Between the body of a figure-shaped robot and each of its arms, the steel arm joint would lie open to view. This piece covers it and holds up the arm's thin cover.

Measured along the shoulder axis from the robot's centre plane:
- the steel arm flange, 85 mm across, lies from 190 to 200 mm, and a 25 mm tube runs on outward from it;
- an aluminium end plate, clamped behind the flange, ends at 190 mm and carries this piece;
- the body's wall stands at about 220 mm, with a round opening of 95 mm that must not be touched;
- the arm's cover, 1.5 mm aluminium sheet, begins at 268 mm and is carried by this piece.

It bears the cover's weight and knocks, not the food. It is visible and painted silver. 300 a year.

The cover has to go round an 85 mm flange and through a 95 mm opening, so a round tube is the plain answer. Standard tube of 90 mm outside with a 2 mm wall has an 86 mm bore. That clears the flange by 0.5 mm all round and leaves 2.5 mm to the body.

The length follows from the two faces that it joins: 268 − 190 = 78 mm. The ends are cut square. One is welded to the end plate and the other to the arm's cover, so no screws show and the joint is closed all round.

6063-T6 is a usual alloy for such tube and welds well to the aluminium sheet at both ends. The heat softens it near the seams, which hardly matters, since the steel tube inside carries the food. Sawing is the only shaping step. Paint follows once everything is welded.

CAD program (build123d, mm):

```python
"""Shoulder stub. z runs outward along the shoulder axis, from the inner end at 190 mm from the robot's centre plane."""

from build123d import *

ARM_X = 305
ARM_W = 74
STUB_D = 90
SLEEVE_WALL = 2
FLANGE_X = 190
STUB_X = FLANGE_X
STUB_L = ARM_X - ARM_W / 2 - STUB_X


def turned(*profile):
    """A round piece from its (diameter, z) corners."""
    with BuildPart() as piece:
        with BuildSketch(Plane.XZ):
            with BuildLine():
                Polyline(*[(d / 2, z) for d, z in profile], close=True)
            make_face()
        revolve(axis=Axis.Z)
    return piece.part


outside = STUB_D
bore = STUB_D - 2 * SLEEVE_WALL
length = STUB_L

result = turned((bore, 0), (outside, 0), (outside, length), (bore, length))
```
